The forearm of a small robot is rolled through an HTD 5M belt, 9 mm wide, from a 20-tooth motor pulley 47.5 mm away, adjustable by 1.5 mm each way. The driven pulley sits on the reducer's 20 mm hollow input shaft, which stands 19 mm out of the reducer's back and carries a 3 × 3 × 16 mm key; the belt's middle runs 13.5 mm from that back, and the belt must go on from the shaft's free end. The shaft needs 4,780 rpm from a motor that stops at 6,000 rpm, peak torque is 0.5 N m, the drive is enclosed, and 600 pulleys are needed a year.

Motor speed allows at most 20 × 6,000/4,780 = 25 teeth, and the bore sets the lower limit. The keyway reaches 11.4 mm from the axis. With 20 teeth only 1.7 mm would remain under a groove; 22 teeth leave 3.3 mm and suit a 200 mm belt.

The belt pulls with only 0.5/0.0175 = 29 N, so 6061-T6 is ample. The blank is turned, the grooves are milled and the keyway is broached.

The pulley is 17.5 mm long: a 6 mm hub, a 1.5 mm rim and 10 mm of teeth, which gives the belt 0.5 mm each side. There is one rim, next to the hub, so the belt slips on from the open end. The motor's pulley must have its rim on the other side.

The key carries the torque. Two M3 set screws in the 31 mm hub, one on the key and one on the shaft, only stop it creeping.

CAD program (CadQuery, mm):

```python
"""Roll pulley. Z = 0 is the hub's end, 1 mm off the reducer's back; Z points to the shaft's free end."""

import math
import cadquery as cq

LEAD_IN = 0.5
KEY_SIDE, KEY_HUB = 3, 1.4                                      # DIN 6885 A: square section, depth of its way in hub
BELT_PITCH = 5
PITCH_LINE = 0.57
GROOVE_R, GROOVE_DEPTH, GROOVE_FLARE, TIP_R = 1.6, 2.2, 8, 0.48 # HTD 5M groove: root radius, depth, angle of each flank, radius at the tips
HUB_L, RIM_T, TEETH_L = 6, 1.5, 10
PULLEY_L = HUB_L + RIM_T + TEETH_L
teeth, bore, hub_d = 22, 20, 31
SET_SCREW_D = 3
SET_SCREWS = [0, 90]


def polar(r, angle):
    return r * math.cos(math.radians(angle)), r * math.sin(math.radians(angle))


def led_in(d, z, inward, way, size=LEAD_IN):
    """A chamfered corner: from the face at z to the diameter d, which runs on along way."""
    return [(d - 2 * size * inward, z), (d, z + way * size)]


tip_d = round(teeth * BELT_PITCH / math.pi - 2 * PITCH_LINE, 2)


def pulley_profile():
    """Hub, one rim, teeth. The two pulleys of a belt have their rims on opposite sides."""
    return [*led_in(bore, 0, -1, 1)[::-1], *led_in(hub_d, 0, 1, 1, 0.3), (hub_d, HUB_L), (tip_d + 4, HUB_L), (tip_d + 4, HUB_L + RIM_T), (tip_d, HUB_L + RIM_T),
            (tip_d, PULLEY_L), *led_in(bore, PULLEY_L, -1, -1)]


def pulley_groove():
    """The cutter for one groove, on +X: a tip radius, the root and a tip radius, with straight flanks between."""
    tip, flare = tip_d / 2, math.radians(GROOVE_FLARE)
    root = tip - GROOVE_DEPTH + GROOVE_R
    half = math.degrees(flare + math.asin((GROOVE_R + TIP_R - root * math.sin(flare)) / (tip - TIP_R)))
    x, y = polar(tip - TIP_R, half)
    start_x, start_y = polar(tip, half)
    mid_x, mid_y = polar(TIP_R, (90 - GROOVE_FLARE - half) / 2)
    flank_x, flank_y = x + TIP_R * math.sin(flare), y - TIP_R * math.cos(flare)
    root_x, root_y = root - GROOVE_R * math.sin(flare), GROOVE_R * math.cos(flare)
    return (
        cq.Workplane("XY", origin=(0, 0, PULLEY_L))
        .moveTo(start_x, -start_y)
        .threePointArc((x + mid_x, -y + mid_y), (flank_x, -flank_y))
        .lineTo(root_x, -root_y)
        .threePointArc((root - GROOVE_R, 0), (root_x, root_y))
        .lineTo(flank_x, flank_y)
        .threePointArc((x + mid_x, y - mid_y), (start_x, start_y))
        .lineTo(start_x + 2, start_y)
        .lineTo(start_x + 2, -start_y)
        .close()
        .extrude(-TEETH_L)
    )


part = (
    cq.Workplane("XZ")
    .polyline([(d / 2, z) for d, z in pulley_profile()])
    .close()
    .revolve(360, (0, 0, 0), (0, 1, 0))
)

# Set screws, through the hub's wall
screw = (
    cq.Workplane("YZ", origin=(hub_d / 2 + 1, 0, HUB_L / 2))
    .circle(SET_SCREW_D / 2)
    .extrude(-((hub_d - bore) / 2 + 1.5 + 1))
)
for turn in SET_SCREWS:
    part = part.cut(screw.rotate((0, 0, 0), (0, 0, 1), turn))

# Teeth
groove = pulley_groove().val()
grooves = cq.Workplane("XY").polarArray(0, 0, 360, teeth).eachpoint(lambda loc: groove.moved(loc))
part = part.cut(grooves)

# Keyway, through the hub on its +X side
keyway = cq.Workplane("XY").box(bore / 2 + KEY_HUB, KEY_SIDE, PULLEY_L, centered=(False, True, False))
result = part.cut(keyway)
```
